Chassis of a 9 kg plate washer: 360 x 372 mm, deck 56 mm above the bench on 10 mm feet; 1,500 a year, at most 1.5 kg each. Interfaces, x/y in mm from the middle of the front edge:

M4 from above: rail -29/13.5, 341.5; splash wall 7/20, 60, 100, 156, 222, 288, 354; rear panel -140, -85, 35, 130/358; pump 144±24/211±30.
M4 from below: lift column 45, 61/227, dowels 3 mm at 37, 70/223.5; syringe 89/258, 292; console 30.5, 140.5/11; idler 22/318, shifting 2 mm each way; feet ±159/22, 350.
M4 into the left side: bay cover, y 208, 358, 15 below the deck.
NEMA 17 motors, hanging 34 mm: 22/128; 80/204.5, turned 45°.
Circuit board, M3, 105±60/75±40, cooled from below. Cable grommets, 20 mm: 70/145, 130/145, 100/337.

Salt buffer can spill left of x -5. A 2 mm plate closes the underside.

One chassis has to place all the drives, let two motors hang below and stay under 1.5 kg. It is laser cut and folded from 2 mm aluminium 5052-H32, then powder coated against salt: 0.21 m² x 2 mm x 2.68 = 1.1 kg. Steel 1.2 mm thick would weigh 2.0 kg.

Every drive is fixed to the flat deck, so their positions come from one laser cut. The sides turn in as 32 mm lips, which take the feet and the bottom plate; the motors end 8 mm above that plate. Below their bends the front and rear flanges run the full width and cover the ends of the sides.

The column's dowels get a round hole and a slot, which square it without two tight fits. Both are cut 3.1 mm wide and plugged during coating: 0.06 to 0.1 mm of powder on each wall would leave only 2.9 to 2.98 mm for the 3 mm dowels. The walls left bare are right of x -5, where no buffer spills. A slot with 4 mm of travel tensions the belt. Ten slots in the right side let air in, and seven under the board let it through. Every deck hole left of x -5 is filled by a screw. The side slots are on the right because buffer can run over the deck's left edge: in the left side they would begin only 17 mm below it and let buffer in to where the motors hang. Buffer still gets in at the two left corners, where the deck lacks a 4 mm square and a 2 mm gap runs down between flange and side; both must be filled flush with neutral silicone sealant after coating.

CAD program (FreeCAD, mm):

```python
"""Base."""

import FreeCAD as App
import Part
from FreeCAD import Vector

UP, RIGHT, AFT = Vector(0, 0, 1), Vector(1, 0, 0), Vector(0, 1, 0)
CLEAR = {3: 3.4, 4: 4.5}  # clearance holes
CLINCH = {3: 4.2, 4: 5.4}  # holes for self-clinching nuts
DOWEL = 3
T, BEND_R = 2, 2
ZONE = T + BEND_R
WIDTH, DEPTH, FOOT_H, DECK = 360, 372, 10, 56
UNDER = DECK - T
LIP = 32
FEET = [(x, y) for x in (-159, 159) for y in (22, DEPTH - 22)]
SIDE_VENTS, SIDE_VENT_PITCH, SIDE_VENT_Y, SIDE_VENT_Z = 10, 7.5, 70, 30
PANEL_Y = DEPTH - T
PANEL_FEET = [(x, PANEL_Y - 12) for x in (-140, -85, 35, 130)]
WALL_X = -3
WALL_FEET = [(WALL_X + 10, y) for y in (20, 60, 100, 156, 222, 288, 354)]
CONSOLE_X = (-12, 183)
CONSOLE_MID = sum(CONSOLE_X) / 2
CONSOLE_BOSSES = [(CONSOLE_MID + x, 11) for x in (-55, 55)]
BAY_SCREWS, BAY_SCREW_Z = (208, 358), 41
WASH_Y = 183
TRAVEL = (-1, 148)  # of the plate's carrier along the rail
RAIL_X = -29
SADDLE, SADDLE_Y = (14, 16), (26, 182)
RAIL_SCREWS = (SADDLE_Y[0] - SADDLE[1] / 2 + TRAVEL[0] - 3.5, SADDLE_Y[1] + SADDLE[1] / 2 + TRAVEL[1] + 3.5)  # their heads stop the carrier
BELT_X = 22
PULLEY_Y = 128
CENTRES = 190
IDLER_Y = PULLEY_Y + CENTRES
MOTOR_PILOT = 22
MOTOR_HOLES = [(a, b) for a in (-15.5, 15.5) for b in (-15.5, 15.5)]
GUIDE_H = 13
MANIFOLD_Y = (-8.5, 13.5)
ARM_W = 16
ARM_Y = WASH_Y + MANIFOLD_Y[1] + ARM_W
LIFT_X, LIFT_Y = 80, ARM_Y - ARM_W / 2
REGISTER = 1.5
COLUMN = (WALL_X, ARM_Y + GUIDE_H - 2 * REGISTER, DECK)
COLUMN_FEET, COLUMN_PINS = [(x, 4.5) for x in (48, 64)], [(x, 1) for x in (40, 73)]
HEAD_T = 8
SYRINGE = (WALL_X + HEAD_T, 275, 127)
STROKE = 30
SLIDER_L = 50
MOUNT_X = (SLIDER_L + STROKE, SLIDER_L + STROKE + 8)
MOUNT_FEET = [(sum(MOUNT_X) / 2, y) for y in (-17, 17)]
PUMP, PUMP_HOLES = (144, 211), [(x, y) for x in (-24, 24) for y in (-30, 30)]
BOARD = (105, 75)
BOARD_HOLES = [(x, y) for x in (-60, 60) for y in (-40, 40)]
DECK_GROMMETS = [(70, 145), (130, 145), (100, 337)]


def block(xs, ys, zs):
    return Part.makeBox(xs[1] - xs[0], ys[1] - ys[0], zs[1] - zs[0], Vector(xs[0], ys[0], zs[0]))


def rounded(box, along, radius):
    """A box with its edges along a direction rounded, except those at the foot."""
    edges = [
        e for e in box.Edges
        if abs((e.Vertexes[1].Point - e.Vertexes[0].Point).dot(along)) > 1 and e.CenterOfMass.z > FOOT_H + 1
    ]
    return box.makeFillet(radius, edges)


def holes(points, out, d, depth):
    """Holes into the face that looks along out."""
    return [Part.makeCylinder(d / 2, depth, p, out * -1) for p in points]


def slot(a, b, d, depth):
    """A slot between two end centres, extruded by the vector depth."""
    along = (b - a).normalize() * (d / 2)
    side = depth.cross(along).normalize() * (d / 2)
    outline = [
        Part.LineSegment(a - side, b - side),
        Part.Arc(b - side, b + along, b + side),
        Part.LineSegment(b + side, a + side),
        Part.Arc(a + side, a - along, a - side),
    ]
    return Part.Face(Part.Wire([c.toShape() for c in outline])).extrude(depth)


def level(points, z, about=(0, 0)):
    return [Vector(about[0] + x, about[1] + y, z) for x, y in points]


def span(size, middle=0):
    return middle - size / 2, middle + size / 2


RAIL_FEET = [(RAIL_X, y) for y in RAIL_SCREWS]

# deck with its sides and hems
hem = FOOT_H + T
ys = (ZONE, DEPTH - ZONE)
sides = rounded(block(span(WIDTH), ys, (hem, DECK)), AFT, ZONE)
sides = sides.cut(rounded(block(span(WIDTH - 2 * T), ys, (hem + T, UNDER)), AFT, BEND_R))
sides = sides.cut(block(span(WIDTH - 2 * LIP), ys, (hem, hem + T)))

# deck with its front and rear
xs = span(WIDTH - 2 * ZONE)
ends = rounded(block(xs, (0, DEPTH), (FOOT_H, DECK)), RIGHT, ZONE)
ends = ends.cut(rounded(block(xs, (T, DEPTH - T), (FOOT_H, UNDER)), RIGHT, BEND_R))

# front and rear flanges close the corners
flanges = [block(span(WIDTH), (y, y + T), (FOOT_H, DECK - ZONE - 1)) for y in (0, DEPTH - T)]
base = sides.multiFuse([ends] + flanges).removeSplitter()

cuts = []
for i in range(SIDE_VENTS):
    vent = Vector(WIDTH / 2 - T, SIDE_VENT_Y + (i - (SIDE_VENTS - 1) / 2) * SIDE_VENT_PITCH, SIDE_VENT_Z)
    cuts.append(slot(vent - UP * 7, vent + UP * 7, 4, RIGHT * T))  # in the right side, away from spills

idler = Vector(BELT_X, IDLER_Y, UNDER)
cuts.append(slot(idler - AFT * 2, idler + AFT * 2, CLEAR[4], UP * T))  # tensions the belt
cuts += holes(level(COLUMN_PINS[:1], DECK, COLUMN), UP, DOWEL + 0.1, T)  # with the slot it squares the column; both are plugged during coating
pin = level(COLUMN_PINS[1:], UNDER, COLUMN)[0]
cuts.append(slot(pin - RIGHT * 0.5, pin + RIGHT * 0.5, DOWEL + 0.1, UP * T))
for i in range(-3, 4):
    vent = Vector(BOARD[0] + 12 * i, BOARD[1], UNDER)
    cuts.append(slot(vent - AFT * 22.5, vent + AFT * 22.5, 5, UP * T))  # air for the board

cuts += holes(level([(BELT_X, PULLEY_Y), (LIFT_X, LIFT_Y)], DECK), UP, MOTOR_PILOT + 0.3, T)
cuts += holes(level(DECK_GROMMETS, DECK), UP, 20, T)
cuts += holes(level(BOARD_HOLES, DECK, BOARD), UP, CLINCH[3], T)

# screws
turn = App.Rotation(UP, 45)
lift_motor = [Vector(LIFT_X, LIFT_Y, DECK) + turn.multVec(p) for p in level(MOTOR_HOLES, 0)]
cuts += holes(level(MOTOR_HOLES, DECK, (BELT_X, PULLEY_Y)) + lift_motor, UP, CLEAR[3], T)
cuts += holes(level(COLUMN_FEET, DECK, COLUMN), UP, CLEAR[4], T)
cuts += holes(level(MOUNT_FEET, DECK, SYRINGE), UP, CLEAR[4], T)
cuts += holes(level(CONSOLE_BOSSES, DECK), UP, CLEAR[4], T)

# nuts
cuts += holes(level(PANEL_FEET + WALL_FEET + RAIL_FEET, DECK), UP, CLINCH[4], T)
cuts += holes(level(PUMP_HOLES, DECK, PUMP), UP, CLINCH[4], T)
cuts += holes(level(FEET, FOOT_H + 2 * T), UP, CLINCH[4], T)
cuts += holes([Vector(T - WIDTH / 2, y, BAY_SCREW_Z) for y in BAY_SCREWS], RIGHT, CLINCH[4], T)

result = base.cut(cuts).removeSplitter()
Part.show(result)
```
